- Closes the rear of a robot's shoulder reducer, keeps its grease in and carries the outer cover's two screws. 600 a year.
- Datum: the reducer's rear face and its axis.
- The reducer has a 140 mm mouth, 2.5 mm deep, and a 184 mm flange. An O-ring of 2 mm cord lies in its rear face on a 149 mm mean diameter.
- Twelve M8 cap screws on a 168 mm circle, the first at 15°, clamp cap and reducer to the shoulder. Each pulls about 17 kN.
- A screw head turns on the axis, its top 6 mm inside the datum face. Round it turns the reducer's carrier, 120 mm across, its rear 3 mm inside the datum face.
- The cover's two feet bear 14 mm outside the datum, at (0, ±60), and are held by M4 screws.
- Grease enters through a flush M6 nipple and leaves through an M6 plug, both reached once the outer cover is off.

The cap is a round lid with a flat sealing face, so it is turned from 6061-T6 in two set-ups and then drilled. A 2 mm spigot, 139.96 mm across, centres it in the reducer's mouth and stays 1 mm clear of the turning carrier and 4 mm clear of the screw head.

The 184 mm flange is 8 mm thick and covers the O-ring. Under an M8 head the pressure is 17,000 / 69 mm² ≈ 246 MPa, which 6061-T6 just carries, so a softer alloy would not do.

The middle rises to 14 mm above the datum and gives the cover's feet their seat. It is 150 mm across, which leaves 2.5 mm to the M8 heads. Its solid thickness also takes the two M4 threads, 7.5 mm deep. The two M6 grease ports are at (±55, 0), on opposite sides, so that fresh grease crosses the gear room before it leaves.

CAD program (build123d, mm):

```python
"""J2 grease cap. z runs outward from the middle of the arm; the datum, the reducer's rear face, lies at z = 134."""

import math
from typing import NamedTuple
from build123d import *

def polar(radius, angle, centre=(0, 0)):
    return centre[0] + radius * math.cos(math.radians(angle)), centre[1] + radius * math.sin(math.radians(angle))


def circle_of(count, diameter, first=0):
    return [polar(diameter / 2, first + 360 * k / count) for k in range(count)]


def pairs(*points):
    """Each point and its twin across the x axis."""
    return [(x, side * y) for x, y in points for side in (1, -1)]


class Bolts(NamedTuple):
    """A pattern of screws: thread, length and places."""
    m: int
    length: int
    points: list


FLANGE = 97
LEAD = 0.5  # lead-in chamfers
SLIP, TIGHT = 0.02, 0.012  # off the radius of a pilot, and on that of a ground press fit
K5, N7, G6 = 0.003, 0.005, 0.01  # on the radius of a ball bearing's journal, off that of its housing, and off that of a journal on which it slides
FLOAT = 0.06  # off the radius of a support's pilot, which lines up on its bearing before it is bolted
END_PLAY = 0.3  # behind a support bearing's sliding inner ring, so that only the reducer sets the link's place along its axis
PITCH = {3: 0.5, 4: 0.7, 5: 0.8, 6: 1, 8: 1.25, 10: 1.5, 12: 1.75, 16: 2}
CLEAR = {3: 3.4, 4: 4.5, 5: 5.5, 6: 6.6, 8: 9, 10: 11, 12: 14}
CENTRE = [(0, 0)]
PORT = Bolts(6, 5, CENTRE)
PORT_THREAD = 6.5


class Reducer(NamedTuple):
    """Lengths run from the output face."""
    body: float
    length: float
    flange: float
    flange_t: float
    output: float
    hub_t: float
    cup: float
    mouth: float
    bore: float
    wave_t: float
    proud: float = 2  # the output stands so far out of the case
    cycloidal: bool = False


J2_GEAR = Reducer(151, 60, 184, 26, 130, 24, 120, 140, 36, 12, 5, True)  # size 60
J3_GEAR = Reducer(113, 57, 138, 12, 96, 20, 82, 90, 26, 16, 4, True)  # size 25
WRIST_GEAR = Reducer(70, 30, 70, 8, 50, 10, 48, 54, 13 - 2 * N7, 7)  # flat strain wave, size 20
J5_GEAR = WRIST_GEAR._replace(hub_t=12, proud=4)  # its output is the wrist's pilot
BELTS = {"J1": (32, 48, 355, 25), "J3": (32, 40, 575, 16), "J4": (20, 32, 255, 10), "J5": (20, 20, 500, 10), "J6": (20, 20, 350, 10)}
BEARINGS = {"6822": (110, 140, 16), "6814": (70, 90, 10), "6806": (30, 42, 7), "6902": (15, 28, 7), "698": (8, 19, 6), "686": (6, 13, 5)}
LIP_SEALS = {"J1": (190, 220, 12), "J2": (115, 140, 12), "J3": (75, 90, 8), "J4": (110, 120, 7), "J5": (32, 42, 4), "J6": (68, 78, 5),
             "J3 input": (15, 25, 5), "Wrist input": (8, 16, 5)}
J2_SEAT = 108
TUBE_FLANGE = {"J1": (86, 3), "J4": (68, 3)}
J2_CASE = Bolts(8, 50, circle_of(12, 168, 15))
J2_COVER = Bolts(4, 40, pairs((0, 60)))
J2_COVER_FOOT = {1: 127, -1: 148}  # where the covers' bosses bear
J2_PORTS = [(55, 0), (-55, 0)]
ARM_HALF = 78
J3_SEAT = 93
J2_OUT = 74
HUB_NEAR = 52
HUB_NEAR_STEPS = [(148, ARM_HALF - J2_OUT), (124, ARM_HALF - HUB_NEAR + 1)]
J3_COVER_FOOT = 113
LINK_HALF = 65
J3_OUT = J3_SEAT + J3_GEAR.flange_t - J3_GEAR.length
J3_SLEEVE_SEAT = 61
ELBOW_NEAR_STEPS = [(108, LINK_HALF - J3_SLEEVE_SEAT), (84, 22)]
FORK_FACE = 54
WRIST_BELT = 57
J5_OUT, J5_SEAT = 20, 20 + WRIST_GEAR.length
J5_SLEEVE_SEAT = 33
J6_OUT, J6_SEAT = 78, 44
HUB_END, FLANGE_D, FLANGE_DISC = 85, 80, 92
HEAD_ROOM_D, HEAD_ROOM = 49, HUB_END + 1.5  # in the tool flange's back, over the heads of the hub's screws
TOOL_PILOT = 50
TOOL_RECESS = 25
TOOL_PILOT_FIT = 0.01  # off the pilot's radius: the middle of h8
MITRE_MOUNT = 20
DRUM_HUB = 60
DRUM_BORE = 48
DRUM_TOP = 162
DRUM_FLANGE = 102
DRUM_FLANGE_T = 6


def near(z=0, x=0, y=0):
    """A face that looks along +z."""
    return Pos(x, y, z)


def corners(profile):
    """A profile's points (r, z), with the chamfers that some carry as a third number."""
    points = []
    for k, (r, z, *chamfer) in enumerate(profile):
        here = Vector(r, z)
        ends = [here + (Vector(*other[:2]) - here).normalized() * chamfer[0] for other in (profile[k - 1], profile[(k + 1) % len(profile)])] if chamfer else [here]
        points += [(p.X, p.Y) for p in ends]
    return points


def section(profile, at=Location()):
    """Half of a round part's section, to revolve about z."""
    return at * Face(Wire.make_polygon([(r, 0, z) for r, z in corners(profile)]))


def round_body(profile, at=Location()):
    return at * Solid.revolve(section(profile), 360, Axis.Z)


def cut(tool, face, points):
    add([face * Pos(x, y) * tool for x, y in points], mode=Mode.SUBTRACT)


def tap_drill(m):
    return round(m - PITCH[m] + 0.01, 1)


def drilled(face, points, diameter, depth):
    cut(Solid.make_cylinder(diameter / 2, depth, Plane.XY.offset(-depth)), face, points)


def tapped(face, points, m, depth):
    """Blind threads: the tap drill goes three pitches deeper and leaves its point."""
    drill, end = tap_drill(m) / 2, depth + 3 * PITCH[m]
    cut(round_body([(0, 0), (m / 2, 0), (m / 2, -depth), (drill, -depth), (drill, -end), (0, -end - 0.6 * drill)]), face, points)


def port(face, points, depth):
    """A thread for a nipple or a plug, whose tap drill goes on as a passage."""
    r, drill = PORT.m / 2, tap_drill(PORT.m) / 2
    cut(round_body([(0, 0), (r, 0), (r, -PORT_THREAD), (drill, -PORT_THREAD), (drill, -depth), (0, -depth - 0.6 * drill)]), face, points)


def sleeve_profile(flange, seat_z, thick, joint, bearing, end, bore):
    """A hollow pivot: its flange pilots in the inner link, then come the seal's track and the bearing's journal."""
    track, journal, shoulder = LIP_SEALS[joint][0] / 2, BEARINGS[bearing][0] / 2 - G6, end - BEARINGS[bearing][2] - END_PLAY
    return [(bore / 2, seat_z, 1), (flange / 2 - SLIP, seat_z, LEAD), (flange / 2 - SLIP, seat_z + thick, LEAD), (track, seat_z + thick),
            (track, shoulder, 1), (journal, shoulder), (journal, end, LEAD), (bore / 2, end, 1.5)]


def support_profile(gear, seat_z, thick, bearing, start, end, dome, face, hole):
    """The housing of a support bearing, which bolts to the near cheek as the reducer does to the far one."""
    outside = BEARINGS[bearing][1] / 2 - N7
    return [(outside, start, 1), (gear.body / 2 - FLOAT, start, LEAD), (gear.body / 2 - FLOAT, seat_z), (gear.flange / 2, seat_z, LEAD), (gear.flange / 2, seat_z + thick, LEAD),
            (dome / 2, seat_z + thick), (dome / 2, face, 1), (hole / 2, face, 2), (hole / 2, end + 1), (round(outside) - 4, end + 1), (round(outside) - 4, end), (outside, end)]


def tube_profile(joint, outside, bore, length):
    """A cable tube, with its flange above z = 0."""
    flange, thick = TUBE_FLANGE[joint]
    return [(bore / 2, -length, 0.8), (outside / 2, -length, 0.3), (outside / 2, 0), (flange / 2 - 0.1, 0), (flange / 2 - 0.1, thick, LEAD), (bore / 2, thick, 1.5)]


J2_BEARING_END, J3_BEARING_END, J5_BEARING_END = 118, 94, 53
J2_BACK, J3_BACK = J2_OUT + J2_GEAR.length, J3_OUT + J3_GEAR.length
J3_GEAR_TOP = J3_BACK - 3  # where the input gear stops against its shaft's collar
J3_BEARINGS, J5_BEARING, J5_TAIL_BEARING = (104, 117), 43, J5_OUT  # where each begins
J5_TAIL_SHOULDER = J5_TAIL_BEARING + BEARINGS["686"][2] + END_PLAY  # stops the shaft when the wave generator pulls it into the cup
J5_SPIGOT, J5_BOSS, DRUM_SEAT = J5_SEAT - 2, FORK_FACE + 0.5, J2_BEARING_END - DRUM_FLANGE_T
CROSS_BEARINGS = (MITRE_MOUNT, 47)
SHAFT_END = WRIST_BELT + BELTS["J5"][3] + 1.5
FLANGE_T = 8
SEAT_698, SEAT_6902, SEAT_6806 = (BEARINGS[size][1] / 2 - N7 for size in ("698", "6902", "6806"))
PROFILES = {
    "J1 cable tube": tube_profile("J1", 50, 46, 112),
    "J4 cable tube": tube_profile("J4", 25, 22, 78),
    "J2 sleeve": sleeve_profile(HUB_NEAR_STEPS[0][0], J2_OUT, FLANGE_T, "J2", "6822", J2_BEARING_END, 100)[:-1] + [(DRUM_FLANGE / 2, J2_BEARING_END, LEAD), (DRUM_FLANGE / 2, DRUM_SEAT), (50, DRUM_SEAT)],
    "J2 cable drum": [(DRUM_BORE / 2, DRUM_SEAT, LEAD), (DRUM_FLANGE / 2 - 0.03, DRUM_SEAT, LEAD), (DRUM_FLANGE / 2 - 0.03, J2_BEARING_END, LEAD), (DRUM_HUB / 2, J2_BEARING_END), (DRUM_HUB / 2, DRUM_TOP, 1.5), (DRUM_BORE / 2, DRUM_TOP, LEAD)],
    "J3 sleeve": sleeve_profile(ELBOW_NEAR_STEPS[0][0], J3_SLEEVE_SEAT, FLANGE_T, "J3", "6814", J3_BEARING_END, 60),
    "J2 support": support_profile(J2_GEAR, J2_SEAT, 10, "6822", 90, J2_BEARING_END, 150, J2_COVER_FOOT[1], DRUM_FLANGE + 2),
    "J3 support": support_profile(J3_GEAR, J3_SEAT, FLANGE_T, "6814", 76, J3_BEARING_END, 113, J3_COVER_FOOT, 62),
    "J2 grease cap": [(0, J2_BACK - 2), (J2_GEAR.mouth / 2 - SLIP, J2_BACK - 2, LEAD), (J2_GEAR.mouth / 2 - SLIP, J2_BACK), (J2_GEAR.flange / 2, J2_BACK, LEAD),
                      (J2_GEAR.flange / 2, J2_BACK + FLANGE_T, LEAD), (75, J2_BACK + FLANGE_T), (75, J2_COVER_FOOT[-1], 1), (0, J2_COVER_FOOT[-1])],
    "J3 input housing": [(SEAT_6902, J3_BACK - 2, LEAD), (J3_GEAR.mouth / 2 - SLIP, J3_BACK - 2, LEAD), (J3_GEAR.mouth / 2 - SLIP, J3_BACK), (J3_GEAR.flange / 2, J3_BACK, LEAD),
                         (J3_GEAR.flange / 2, J3_COVER_FOOT, LEAD), (21, J3_COVER_FOOT), (21, 124, LEAD), (SEAT_6902, 124, LEAD), (SEAT_6902, J3_BEARINGS[1]), (12.5, J3_BEARINGS[1], 0.3), (12.5, 111), (SEAT_6902, 111)],
    "J3 input shaft": [(0, J3_GEAR_TOP - 19), (7 + 2 * K5, J3_GEAR_TOP - 19, LEAD), (7 + 2 * K5, J3_GEAR_TOP), (9, J3_GEAR_TOP), (9, J3_BEARINGS[0]), (7.5 + K5, J3_BEARINGS[0]), (7.5 + K5, 124, 0.3), (7 - TIGHT, 124), (7 - TIGHT, 144, LEAD), (0, 144)],
    "J5 input cover": [(SEAT_698, J5_BEARING, 0.3), (12.5, J5_BEARING, 0.3), (12.5, J5_SPIGOT), (J5_GEAR.mouth / 2 - SLIP, J5_SPIGOT, LEAD), (J5_GEAR.mouth / 2 - SLIP, J5_SEAT), (42, J5_SEAT, 0.3),
                       (42, FORK_FACE, 0.3), (13, FORK_FACE), (13, J5_BOSS), (8, J5_BOSS, 0.3), (8, J5_BEARING + 6), (SEAT_698, J5_BEARING + 6)],
    "J5 input shaft": [(0, J5_TAIL_BEARING), (3 + K5, J5_TAIL_BEARING, 0.3), (3 + K5, J5_TAIL_SHOULDER), (4 + TIGHT, J5_TAIL_SHOULDER, 0.3), (4 + TIGHT, J5_BEARING - 1), (5.5, J5_BEARING - 1),
                       (5.5, J5_BEARING), (4 + K5, J5_BEARING), (4 + K5, SHAFT_END, LEAD), (0, SHAFT_END)],
    "J5 sleeve": [(SEAT_698, MITRE_MOUNT, 0.3), (14, MITRE_MOUNT, LEAD), (14, 28), (22 - SLIP, 28, LEAD), (22 - SLIP, J5_SLEEVE_SEAT), (31, J5_SLEEVE_SEAT, 0.3), (31, J5_SLEEVE_SEAT + 5, 0.3), (16, J5_SLEEVE_SEAT + 5),
                  (16, 46 - END_PLAY, 0.3), (15 - G6, 46 - END_PLAY), (15 - G6, J5_BEARING_END, LEAD), (SEAT_698, J5_BEARING_END, 0.3), (SEAT_698, CROSS_BEARINGS[1]),
                  (8, CROSS_BEARINGS[1], 0.3), (8, MITRE_MOUNT + 6), (SEAT_698, MITRE_MOUNT + 6)],
    "J5 support": [(SEAT_6806, 42, LEAD), (WRIST_GEAR.body / 2 - FLOAT, 42, LEAD), (WRIST_GEAR.body / 2 - FLOAT, J5_SEAT), (42, J5_SEAT, 0.3), (42, FORK_FACE, 0.3), (24, FORK_FACE), (24, FORK_FACE + 1),
                   (19, FORK_FACE + 1), (19, J5_BEARING_END), (SEAT_6806, J5_BEARING_END)],
    "J6 cross shaft": [(0, 8), (3 - TIGHT, 8, 0.3), (3 - TIGHT, MITRE_MOUNT), (4 + K5, MITRE_MOUNT, 0.3), (4 + K5, J5_BEARING_END), (5.5, J5_BEARING_END), (5.5, WRIST_BELT - 1.5),
                       (4 - TIGHT, WRIST_BELT - 1.5), (4 - TIGHT, SHAFT_END, LEAD), (0, SHAFT_END)],
    "J6 input housing": [(SEAT_698, MITRE_MOUNT, 0.3), (15 - SLIP, MITRE_MOUNT, LEAD), (15 - SLIP, J6_SEAT), (WRIST_GEAR.body / 2 - 0.1, J6_SEAT, LEAD), (WRIST_GEAR.body / 2 - 0.1, J6_SEAT + 4, 0.3),
                         (WRIST_GEAR.mouth / 2 - SLIP, J6_SEAT + 4), (WRIST_GEAR.mouth / 2 - SLIP, J6_SEAT + 6, LEAD), (SEAT_698, J6_SEAT + 6, 0.3), (SEAT_698, J6_SEAT), (8, J6_SEAT), (8, MITRE_MOUNT + 6), (SEAT_698, MITRE_MOUNT + 6)],
    "J6 input shaft": [(0, 8), (3 - TIGHT, 8, 0.3), (3 - TIGHT, MITRE_MOUNT), (4 + K5, MITRE_MOUNT, 0.3), (4 + K5, J6_SEAT + 6), (5.5, J6_SEAT + 6), (5.5, J6_SEAT + 7), (4 + TIGHT, J6_SEAT + 7), (4 + TIGHT, 58, LEAD), (0, 58)],
    "Output hub": [(0, J6_OUT), (WRIST_GEAR.output / 2, J6_OUT), (WRIST_GEAR.output / 2, J6_OUT - 1.5, 0.3), (LIP_SEALS["J6"][0] / 2, J6_OUT - 1.5, 1), (LIP_SEALS["J6"][0] / 2, HUB_END, LEAD),
                   (TOOL_RECESS / 2 - SLIP, HUB_END), (TOOL_RECESS / 2 - SLIP, HEAD_ROOM + 2.5, LEAD), (0, HEAD_ROOM + 2.5)],
    "Tool flange": [(TOOL_RECESS / 2, HEAD_ROOM, LEAD), (HEAD_ROOM_D / 2, HEAD_ROOM), (HEAD_ROOM_D / 2, HUB_END), (FLANGE_D / 2, HUB_END, LEAD), (FLANGE_D / 2, FLANGE_DISC, 1),
                    (TOOL_PILOT / 2 - TOOL_PILOT_FIT, FLANGE_DISC), (TOOL_PILOT / 2 - TOOL_PILOT_FIT, FLANGE, LEAD), (TOOL_RECESS / 2, FLANGE, LEAD)],
}


def turned(name):
    revolve(section(PROFILES[name]), Axis.Z)


def through(face, bolts, depth):
    drilled(face, bolts.points, CLEAR[bolts.m], depth)


face = near(J2_COVER_FOOT[-1])
with BuildPart() as cap:
    turned("J2 grease cap")
    through(near(J2_BACK + FLANGE_T), J2_CASE, FLANGE_T)
    tapped(face, J2_COVER.points, J2_COVER.m, 7.5)
    port(face, J2_PORTS, J2_COVER_FOOT[-1] - J2_BACK + 2)

result = cap.part
```
